Design the nut that pulls two halves of a sealed cable connector together, by wet hands and without tools. It stays on the female half for good.

Datum: the back of that half's flange, forward positive.
- Flange 14.2 mm across, 0 to 2; neck behind it 12.5 mm. The nut goes on from behind, before a soft boot is moulded with its front at −9.5. It should slide back at least 6 mm.
- O-ring on the flange's front, squeezed to 1.45 mm high; it then bulges to at least 14.7 mm across.
- Mating shell: M16 x 1.5 outside thread. Tightened, its rim is at 3.45 and a 17.8 mm collar begins at 12.95. At least three turns.
- Wrongly keyed, the shell's rim stops at 10; the nut must not catch it there.
- Pull 50 N; −10 to 70 °C.
- The joint passes a 25 mm hole.
- 5,000 a year.

The awkward demand is the ring. It bulges to 14.7 mm and the thread's bore is 14.65 mm, so there has to be a wider room behind the thread. I make it 16.2 mm, which rules out an unscrewing core; the nut is moulded in PA6-GF30 on a collapsing one.

The lip is 2 mm thick with a 12.9 mm bore, and slides 7.5 mm between boot and flange. It bears on 27.7 mm² of flange, so 50 N gives 1.8 MPa, with the ring's push on top. A 0.5 mm radius eases its inner corner.

From the lip's inner face the nut runs 11 mm forward, 1.95 mm short of the collar. The thread has 3.25 turns and the last 1.5 mm is plain, so it ends at 9.5, half a millimetre short of a wrongly keyed shell. Outside it is 19 mm, with eight drafted ribs 0.4 mm high for grip, and six small notches in the front face.

The model, in CadQuery:

```python
"""Coupling nut. z runs forward from the lip's rear face; with the lip drawn up to the flange, the brief's datum is at z = 2."""

import math
import cadquery as cq

DRAFT = 0.6
SLOPE = math.tan(math.radians(DRAFT))
THREAD_D, PITCH = 16, 1.5
MAJOR_D, NUT_FLANK_D, MINOR_D = 16.2, 15.12, 14.65  # the nut's
NUT_D, NUT_L = 19, 13
LIP_D, LIP_T = 12.9, 2
MOUTH_L = 1.5  # plain, so that the thread can't reach a shell that stands on its key
NUT_TURNS, LIP_R = 3.25, 0.5  # the thread ends before the ring, which has room to bulge behind it
NUT_THREAD_Z = NUT_L - MOUTH_L - (NUT_TURNS + 0.5) * PITCH
NUT_RIBS, NUT_RIB_W, NUT_RIB_H, NUT_RIB_Z, NUT_RIB_L = 8, 1.7, 0.4, 2.5, 8
NOTCHES, NOTCH_R, NOTCH_SIZE, NOTCH_DEPTH, NOTCH_ANGLE = 6, 8.8, (0.6, 1.4), 0.4, 8


def thread_form(inner_d, flank_d, outer_d, turns):
    """M16 x 1.5, right hand: the ridge of the nut."""
    inner, outer = (PITCH / 4 + (d - flank_d) / 2 * math.tan(math.radians(30)) for d in (inner_d, outer_d))
    helix = cq.Wire.makeHelix(PITCH, turns * PITCH, THREAD_D / 2)
    return (
        cq.Workplane("XZ")
        .polyline([(inner_d / 2, -inner), (outer_d / 2, -outer), (outer_d / 2, outer), (inner_d / 2, inner)])
        .close()
        .sweep(cq.Workplane(obj=helix), isFrenet=True)
    )


def nut_inside():
    """The room in the nut, from its lip to its mouth: relief, thread and plain mouth."""
    ridge = thread_form(MINOR_D, NUT_FLANK_D, MAJOR_D + 0.1, NUT_TURNS)
    return (
        cq.Workplane("XY", origin=(0, 0, LIP_T))
        .circle(MAJOR_D / 2)
        .extrude(NUT_L - LIP_T)
        .faces("<Z")
        .edges()
        .fillet(LIP_R)
        .cut(ridge.rotate((0, 0, 0), (0, 0, 1), 45).translate((0, 0, NUT_THREAD_Z)))
    )


inside, parting, r = nut_inside(), NUT_RIB_Z + NUT_RIB_L, NUT_D / 2
nut = (
    cq.Workplane("XZ")
    .polyline([(LIP_D / 2, 0), (r - parting * SLOPE, 0), (r, parting), (r - (NUT_L - parting) * SLOPE, NUT_L), (LIP_D / 2, NUT_L)])
    .close()
    .revolve(360, (0, 0, 0), (0, 1, 0))
    .faces("<Z")
    .edges(cq.selectors.RadiusNthSelector(-1))
    .fillet(0.8)
    .faces(">Z")
    .edges(cq.selectors.RadiusNthSelector(-1))
    .fillet(0.3)
)

rib_draft = 2 * NUT_RIB_L * SLOPE
rib = (
    cq.Workplane("XY", origin=(r, 0, NUT_RIB_Z))
    .rect(2 * NUT_RIB_H - rib_draft, NUT_RIB_W - rib_draft)
    .workplane(offset=NUT_RIB_L)
    .rect(2 * NUT_RIB_H, NUT_RIB_W)
    .loft(ruled=True)
)
for i in range(NUT_RIBS):
    nut = nut.union(rib.rotate((0, 0, 0), (0, 0, 1), i * 360 / NUT_RIBS))

notches = (
    cq.Workplane("XY", origin=(0, 0, NUT_L))
    .polarArray(NOTCH_R, NOTCH_ANGLE, 360, NOTCHES)
    .rect(*NOTCH_SIZE)
    .extrude(-NOTCH_DEPTH)
)

result = nut.cut(notches).cut(inside)
```
